A winch reel has a sheet-metal flange at each end, and each flange needs a hub that centres it on the shaft. At the driven end the hub also passes on the torque. One design serves both ends, 40 a year.

Distances run outward from the reel's middle:
- Shaft: 20 mm. At the driven end it has a shoulder at 76 and a 6 mm wide key from 78 to 98, whose top is 12.5 mm from the axis. At the other end there is no key, and the shoulder lies 1 mm further in.
- Flange: 3 mm sheet from 87 to 90, with a 40.3 mm centre hole and three M5 nuts on its inner side, evenly spaced at a radius of 38 mm, one of them opposite the key.
- Ball bearing: its inner ring begins at 106. At the driven end the hub must hold it at its distance from the shoulder. At the other end the hub stands clear of the shoulder, and shims between bearing and circlip take up the welded reel's tolerance.
- A fixed bearing housing begins at 102, with a 36 mm opening.
- Torque: 6 N m from the motor, 10.7 N m against the brake.
- Spray and salt water.

At the driven end the hub fills the shaft from shoulder to bearing, 76 to 106, so it is 30 mm long and sets the bearing's place. At the other end the same hub stands 1 mm off the shoulder. Everything that must run true is round, and is turned from 6061: a 40 mm spigot that centres the flange, a 96 mm disc that it is bolted to, and a 25 mm nose that enters the housing's opening.

The disc is 8 mm thick and ends at 98. That leaves 4 mm to the housing, enough for low button heads.

The brake's torque presses the key with 10.7 N m / 10 mm = 1,070 N. On 2.5 × 14 mm of key side that is 31 MPa, which 6061 bears easily.

The keyway is broached right through and reaches 12.8 mm from the axis, so it slits the nose, whose radius is only 12.5 mm. This is acceptable: the key ends where the nose begins, and the nose only spaces the bearing. Black anodising protects the surface.

The model, in build123d:

```python
"""Reel hub. Z points outward from the flange's outer face, which lies 90 from the reel's middle."""

import math
from build123d import *

UP = (Align.CENTER, Align.CENTER, Align.MIN)
DOWN = (Align.CENTER, Align.CENTER, Align.MAX)
CLEAR = {3: 3.4, 4: 4.5, 5: 5.5, 6: 6.6}
EDGE = 0.5  # chamfer on machined pieces
SHEET = 3  # thickness of the reel's flange
REEL_HALF = 87
HUB_D, HUB_T, HUB_SPIGOT, HUB_NOSE, HUB_BOLT_R = 96, 8, 40, 25, 38
HUB_BOLTS = (60, 180, 300)
HUB_SEAT = REEL_HALF + SHEET
SHAFT_D = 20
SHAFT_TIP = 15
HUB_BORE = SHAFT_D + 0.04
SHOULDER = 76
BEARING_AT = 106
KEYS = ((6, 88, SHAFT_D / 2 - 3.5), (5, 146, SHAFT_TIP / 2 - 3))
HUB_KEYWAY = SHAFT_D / 2 + 2.8


def polar(radius, degrees):
    return radius * math.cos(math.radians(degrees)), radius * math.sin(math.radians(degrees))


with BuildPart() as hub:
    Cylinder(HUB_D / 2, HUB_T, align=UP)
    Cylinder(HUB_NOSE / 2, BEARING_AT - HUB_SEAT, align=UP)
    Cylinder(HUB_SPIGOT / 2, HUB_SEAT - SHOULDER, align=DOWN)
    Hole(HUB_BORE / 2)
    chamfer(hub.edges().group_by(Axis.Z)[0], EDGE)
    Box(HUB_KEYWAY, KEYS[0][0], 60, align=(Align.MIN, Align.CENTER, Align.CENTER), mode=Mode.SUBTRACT)
    with Locations(*[polar(HUB_BOLT_R, a) for a in HUB_BOLTS]):
        Hole(CLEAR[5] / 2)

result = hub.part
```
